- One half of the cover round an upright knee motor. The opposite half meets it on the plane y 0.
- Datum: motor axis; x forward, y out from the split, z up from the top of the drive housing.
- Inside stand the motor, 55 mm across up to z 64, a 42 mm brake up to z 96, and an encoder board with its plug above.
- Leads enter low at the rear and climb behind the motor to x −33.
- Below z 0 the housing is 34 mm wide. Its front face, at x 31, carries a 0.5 mm strip.
- On the housing's side a screw head, 5.7 mm across, stands 1.7 mm proud at x 28, z −5. On the left leg a cable guide stands there too, behind x −18 and below z −14.
- Fixing: an M3 thread in the motor's side at x 0, z 9, with its face at y 27. The halves may also be joined above the encoder.
- Motor and brake give off heat. Hands, clothing and damp cloths touch the outside.
- Annual quantity: 120.

Slits, a domed top and inside posts in one thin shell suit powder printing. 120 pieces a year would not repay a mould. The PA12 is dyed black.

The wall is 2 mm. The section has a 30 mm radius, stretched 8 mm to the rear so the leads can climb behind the motor. The roof is at z 133, which leaves about 33 mm above the encoder board for its plug and the bend of its lead.

Slits 3 mm high, at eight levels, let heat out beside motor and brake. A skirt reaches 52 mm down the housing's side, and a tongue covers the top of its front face, 0.8 mm clear of it.

One M3 screw pulls a short post onto the motor. A second post at z 108, above the encoder, takes a sunk screw into the other half and keeps the seam shut at the top.

CAD program (CadQuery, mm):

```python
"""Knee motor cover A."""

import math
import cadquery as cq

CLEAR = {2: 2.2, 2.5: 2.9, 3: 3.4, 4: 4.5, 5: 5.5, 6: 6.6, 8: 9}
RAIL_BED = 24.5
FRONT_WALL = 6.5
FRAME_HALF = 14
PLATE_T = 3
PLATE_FACE = FRAME_HALF + PLATE_T

MOTOR_D = 54
MOTOR_TOP = 61
END_CAP_T = 3
BRAKE_H = 32
COVER_TOP = 133  # the height of its roof
COVER_R, COVER_BACK, COVER_WALL, COVER_SCREW_Z, VENT_PITCH, VENT_W = 30, 8, 2, 9, 8.5, 3

# Where a screw draws the two halves together, above the encoder.
COVER_TIE = 6, MOTOR_TOP + END_CAP_T + BRAKE_H + 12

skirt, dome = -52, 22
vents = [19 + VENT_PITCH * k for k in range(8)]


def polar(r, a):
    """The point at radius r and angle a."""
    return r * math.cos(math.radians(a)), r * math.sin(math.radians(a))


def block(x0, x1, y0, y1, z0, z1):
    return cq.Workplane("XY").box(x1 - x0, y1 - y0, z1 - z0, centered=False).translate((x0, y0, z0))


def rod(d, start, end, point):
    """A cylinder along Y at point (x, z)."""
    x, z = point
    return cq.Workplane("XZ", origin=(x, start, z)).circle(d / 2).extrude(start - end)


def cover_section(z, r, back=COVER_BACK):
    """A twelve-sided outline at height z, its corners rounded to r - 0.5."""
    section = cq.Workplane("XY", origin=(0, 0, z))
    for k in range(12):
        a = 15 + 30 * k
        x, y = polar(0.5 / math.cos(math.radians(15)), a)
        if x < 0:
            x -= back
        start, middle, end = [(x + dx, y + dy) for dx, dy in (polar(r - 0.5, a + t) for t in (-15, 0, 15))]
        section = section.lineTo(*start) if k else section.moveTo(*start)
        section = section.threePointArc(middle, end)
    return section.close()


def skin(wall):
    r = COVER_R - wall
    upper = cover_section(-6, r).extrude(COVER_TOP - wall + 6).faces(">Z").edges().fillet(dome - wall)
    lower = cq.Solid.makeLoft(
        [cover_section(-6, r).val(), cover_section(skirt, PLATE_FACE + 3 - wall, 1).val()], True
    )
    return upper.union(cq.Workplane(obj=lower))


# the tongue over the housing's face
tongue = (
    cq.Workplane("XZ", origin=(0, PLATE_FACE, 0))
    .polyline([(22, 16), (30.5, 14), (37, -2), (37, -64), (22, -64)])
    .close()
    .extrude(2 * PLATE_FACE)
    .edges(cq.selectors.NearestToPointSelector((37, 0, -2)))
    .fillet(6)
    .edges(cq.selectors.NearestToPointSelector((37, 0, -64)))
    .fillet(1)
)

# the leads' way in
leads = (
    cq.Workplane("XZ", origin=(0, 40, 0))
    .polyline([(-50, -5), (-17, -5), (-24, 30), (-50, 30)])
    .close()
    .extrude(41)
    .edges(cq.selectors.NearestToPointSelector((-24, 19.5, 30)))
    .fillet(5)
)

cover = (
    skin(0)
    .union(tongue)
    .cut(skin(COVER_WALL))
    .union(rod(8.4, 0, COVER_R - 2.6, COVER_TIE))
    .cut(block(-50, 50, -50, 0, -70, COVER_TOP))
    .cut(block(-50, RAIL_BED + FRONT_WALL + 0.8, -1, PLATE_FACE + 0.3, -70, 0.3))
    .cut(block(-50, -17, -1, 40, -70, -4))
    .cut(block(23, 31.8, -1, 40, -12, -0.5))
    .cut(leads)
)

for z in vents:
    cover = cover.cut(block(7, 40, 11, 40, z, z + VENT_W))
    cover = cover.cut(block(-15, 2, 20, 40, z, z + VENT_W))
for k in range(4):
    z = -14 - VENT_PITCH * k
    cover = cover.cut(block(-11 + 2 * k, 9 - k, 18, 40, z, z + VENT_W))

result = (
    cover
    .union(rod(9, MOTOR_D / 2, COVER_R + 0.5, (0, COVER_SCREW_Z)))
    .cut(rod(CLEAR[3], 0, 40, (0, COVER_SCREW_Z)))
    .cut(rod(3.2, 0, 11, COVER_TIE))
    .cut(rod(6, 3, 40, COVER_TIE))
)
```
